Design the pivot that fastens a wire link to the corner of a toy grab's shell.

1. The shell's side is 0.5 mm sheet with a 1.6 mm hole.
2. The link lies on the inner side of the sheet. Its end is an eye of 0.8 mm wire, with a 2.2 mm bore and 3.8 mm across the outside.
3. The eye must swing through 73 degrees without binding, however hard the pivot is fastened, and must not come off.
4. The link pushes or pulls with up to 1.8 N.
5. The pivot is put in from the inside and fastened from the outside, on thin sheet that dents easily.
6. Dry indoor use; 120,000 a year.

A plain rivet would pinch the eye as it is set. This one has a shoulder: a journal 2 mm thick and 1.1 mm long, which stops against the sheet. The 0.8 mm wire then always keeps 0.3 mm of side play. The head, 3.5 mm across and 0.5 mm high, covers the eye's 2.2 mm bore and holds it on.

Behind the shoulder, a 1.5 mm neck passes the sheet and ends in a hollow tail. It rolls over to a rim of 2.25 mm under a light blow, which spares the thin sheet. Where the neck is hollow, 0.9 mm² of steel remains, so 1.8 N shears it with 2 MPa. Steps and head are round and small, which suits cold heading from C10C wire. The rivets are tumbled and nickel plated.

The part in FreeCAD (millimetres):

```python
"""Link rivet."""

import FreeCAD as App
import Part
from FreeCAD import Vector

SHEET = 0.5
RIVET_PLAY = 0.3
PIN = 2
PIN_HEAD = 3.5
LINK_WIRE = 0.8
LINK_TAIL = 1.5


def rounded_disc(z, r, height, edge_z, fillet):
    disc = Part.makeCylinder(r, height, Vector(0, 0, z))
    rim = [e for e in disc.Edges if abs(e.CenterOfMass.z - edge_z) < 1e-6]
    return disc.makeFillet(fillet, rim)


def head(z, d, height):
    return rounded_disc(z, d / 2, height, z + height, 0.45 * height)


def hollow_end(body, z, d):
    """A semi-tubular tail under z, drawn as set. It is made straight, d thick and 0.6 d long, to pass the hole.
    It rolls over under a light blow, so that the shank neither swells nor bows."""
    end = z - 0.2 * d
    tail = rounded_disc(end, 0.75 * d, z - end, end, 0.18 * d)
    bore = Part.makeCylinder(0.35 * d, 0.4 * d, Vector(0, 0, end))
    tip = Part.makeCone(0.35 * d, 0, 0.1 * d, Vector(0, 0, z + 0.2 * d))
    return body.fuse(tail).cut(bore.fuse(tip)).removeSplitter()


grip = SHEET
shoulder = LINK_WIRE + RIVET_PLAY

# it is set against its shoulder, on which the other piece runs
rivet = Part.makeCylinder(LINK_TAIL / 2, grip).multiFuse([
    Part.makeCylinder(PIN / 2, shoulder, Vector(0, 0, grip)),
    head(grip + shoulder, PIN_HEAD, SHEET),
])

result = hollow_end(rivet, 0, LINK_TAIL)
Part.show(result)
```
